This panel closes the lowest rear bay of a mobile analyser and carries its mains inlet and a fan. Seen from behind, all positions are from the bay's lower left corner, to the right and up.

- Bay: 400 x 293 mm between profiles.
- Four clips with M5 threads at 12 and 388 mm across, 75 and 218 mm up. Their faces lie 4.9 mm below the frame's outside. The M5 heads are 2.75 mm high and must not stand out of the frame. The clips also bond the panel to the earthed frame.
- An 80 mm fan, with M4 screws 71.5 mm apart, centred at 80, 200. The same screws hold a wire finger guard on the outside.
- A snap-in mains inlet for a 47 x 27.5 mm cut-out, centred at 80, 70.
- An M5 protective earth connection close to the inlet, on bare metal.
- Indoor use; wiped with disinfectant.
- 30 a year.

The panel is flat and every opening is a simple contour, so at 30 a year it is laser-cut without tooling. The sheet is 5052-H32, powder coated against disinfectant.

Thickness follows from the recess: 4.9 - 2.75 leaves 2.15 mm, and 1.9 mm sheet keeps the screw heads inside the frame's outline. The blank is 398 x 291 mm, which leaves 1 mm all round for the frame's tolerance. Four 5.5 mm holes meet the clips.

The fan blows through a 76 mm opening with four 4.5 mm holes around it; about 10 mm of sheet stays between each hole and the opening. The inlet's window has 1 mm corners.

The earth hole, 5.5 mm, sits 70 mm beside the inlet at the same height, so the earth lead is short. The coating is masked there, and at the screw seats of the four clips, which bond the panel to the frame.

CAD program (FreeCAD, mm):

```python
"""Lower rear panel, seen from behind: x runs to the right from the bay's middle, y up from the floor, which lies 60 below the bay, and z outward from the panel's inner face."""

import FreeCAD as App
import Part
from FreeCAD import Vector

SIDES = (-1, 1)
CLEAR = {3: 3.4, 4: 4.5, 5: 5.5, 6: 6.6, 8: 9}


def grid(a, b):
    """The four corners at plus and minus a and b."""
    return [(i * a, j * b) for i in SIDES for j in SIDES]


PROFILE = 40
HALF = PROFILE / 2
WIDTH, HEIGHT = 480, 1480
FRAME_FOOT = 20
LEVELS = (FRAME_FOOT + HALF, 373, 898, HEIGHT - HALF)
BAYS = [(low + HALF, high - HALF) for low, high in zip(LEVELS, LEVELS[1:])]
CROSS_L = WIDTH - 2 * PROFILE
PANEL_T = 1.9
PANEL_GAP = 1
PANEL_INSET = 12
PLAIN_INSET = 75  # of the clips' screws from the bay's lower and upper edges
BIG_FAN = 80
FAN_SCREWS = {120: 105, 80: 71.5, 60: 50}
REAR_FAN, MAINS_AT, INLET_CUTOUT, REAR_EARTH = (120, 260), (120, 130), (47, 27.5), (50, 130)


def oblong(xs, ys, radius, z, height):
    """A block from z upward, with its upright edges rounded."""
    block = Part.makeBox(xs[1] - xs[0], ys[1] - ys[0], height, Vector(xs[0], ys[0], z))
    upright = [e for e in block.Edges if e.BoundBox.ZLength > height / 2]
    return block.makeFillet(radius, upright)


def plate(xs, ys, corner, thickness, holes=(), windows=()):
    """A flat sheet on z = 0: holes (x, y, d), and windows (x, y, width, height, corner radius)."""
    sheet = oblong(xs, ys, corner, 0, thickness)
    cutters = [Part.makeCylinder(d / 2, thickness + 2, Vector(x, y, -1)) for x, y, d in holes]
    cutters += [oblong((x - w / 2, x + w / 2), (y - h / 2, y + h / 2), r, -1, thickness + 2) for x, y, w, h, r in windows]
    return sheet.cut(cutters)


def fan_holes(x, y, size):
    return [(x, y, size - 4)] + [(x + i, y + j, CLEAR[4]) for i, j in grid(FAN_SCREWS[size] / 2, FAN_SCREWS[size] / 2)]


def bay_screws(span, low, high):
    return [(s * (span / 2 - PANEL_INSET), z) for s in SIDES for z in (low + PLAIN_INSET, high - PLAIN_INSET)]


def panel(span, bay, screws, holes=(), windows=(), corner=1):
    xs = (PANEL_GAP - span / 2, span / 2 - PANEL_GAP)
    ys = (bay[0] + PANEL_GAP, bay[1] - PANEL_GAP)
    return plate(xs, ys, corner, PANEL_T, [(x, z, CLEAR[5]) for x, z in screws] + list(holes), windows)


holes = fan_holes(-REAR_FAN[0], REAR_FAN[1], BIG_FAN) + [(-REAR_EARTH[0], REAR_EARTH[1], CLEAR[5])]

result = panel(CROSS_L, BAYS[0], bay_screws(CROSS_L, *BAYS[0]), holes, [(-MAINS_AT[0], MAINS_AT[1], *INLET_CUTOUT, 1)])
Part.show(result)
```
